This gear turns a robot's load table. It drives a ring gear of 114 teeth, module 2, 20° pressure angle and 20 mm face width, whose axis is 133 mm away. The gearmotor's shaft is 14 mm in diameter and 19 mm long above its shoulder, with a key 5 mm wide and 17 mm long that reaches 9 mm from the axis. A 20 mm washer and an M5 screw close the shaft's end. The torque is 21 N m rated and 63 N m at peak, in both directions, greased and under a cover. We need 1,500 a year.

Centre distance and ring leave 19 teeth, enough to avoid undercut at 20°. I match the ring's 20 mm face. That is also 1 mm longer than the shaft, so the end washer clamps the gear and not the shaft's end.

At peak, 63 N m on the 19 mm pitch radius is 3.3 kN, and about 265 MPa at the tooth root. The key is loaded nearly as hard: 9 kN on its flank is about 215 MPa. Both call for an alloy steel, so I take 42CrMo4. Between keyway and tooth root nearly 7 mm of steel remain.

The teeth are thinned by 0.15 mm, so that small errors in centre distance don't jam the mesh. The blank is turned, the keyway is broached, and the teeth are hobbed on the finished bore, which keeps them concentric with the shaft. A lead-in on the lower edge of the bore helps it onto the shaft.

CAD program (CadQuery, mm):

```python
"""Pinion."""

import math
import cadquery as cq


def polar(r, angle):
    return r * math.cos(math.radians(angle)), r * math.sin(math.radians(angle))


LEAD_IN = 0.5
MODULE = 2
PINION_TEETH = 19
BACKLASH = 0.15
GEAR_WIDTH = 20
PINION_BORE = 14
PINION_KEY = (5, 9.3)


def gear_outline(teeth, backlash):
    """Involute teeth of 20 degrees, the first on +X."""
    pitch = MODULE * teeth / 2
    base, root, tip = pitch * math.cos(math.radians(20)), pitch - 1.25 * MODULE, pitch + MODULE
    involute = lambda r: math.degrees(math.sqrt((r / base) ** 2 - 1) - math.acos(base / r))
    half = lambda r: 90 / teeth - math.degrees(backlash / 2 / pitch) + involute(pitch) - involute(max(r, base))
    radii = [base + (tip - base) * f for f in (0, 0.1, 0.3, 0.6, 1)]
    step = 360 / teeth
    outline = cq.Workplane("XY").moveTo(*polar(root, -half(root)))
    for k in range(teeth):
        a = k * step
        outline = (
            outline.lineTo(*polar(base, a - half(base)))
            .spline([polar(r, a - half(r)) for r in radii[1:]], includeCurrent=True)
            .threePointArc(polar(tip, a), polar(tip, a + half(tip)))
            .spline([polar(r, a + half(r)) for r in radii[-2::-1]], includeCurrent=True)
            .lineTo(*polar(root, a + half(root)))
            .threePointArc(polar(root, a + step / 2), polar(root, a + step - half(root)))
        )
    return outline.close()


pinion = gear_outline(PINION_TEETH, BACKLASH).extrude(GEAR_WIDTH)

# Through bore with a lead-in on the underside
pinion = pinion.faces(">Z").workplane(origin=(0, 0, GEAR_WIDTH)).hole(PINION_BORE)
pinion = pinion.faces("<Z").edges(cq.selectors.RadiusNthSelector(0)).chamfer(LEAD_IN)

# Keyway
pinion = pinion.cut(
    cq.Workplane("XY").box(PINION_KEY[1], PINION_KEY[0], GEAR_WIDTH, centered=(False, True, False))
)

result = pinion
```
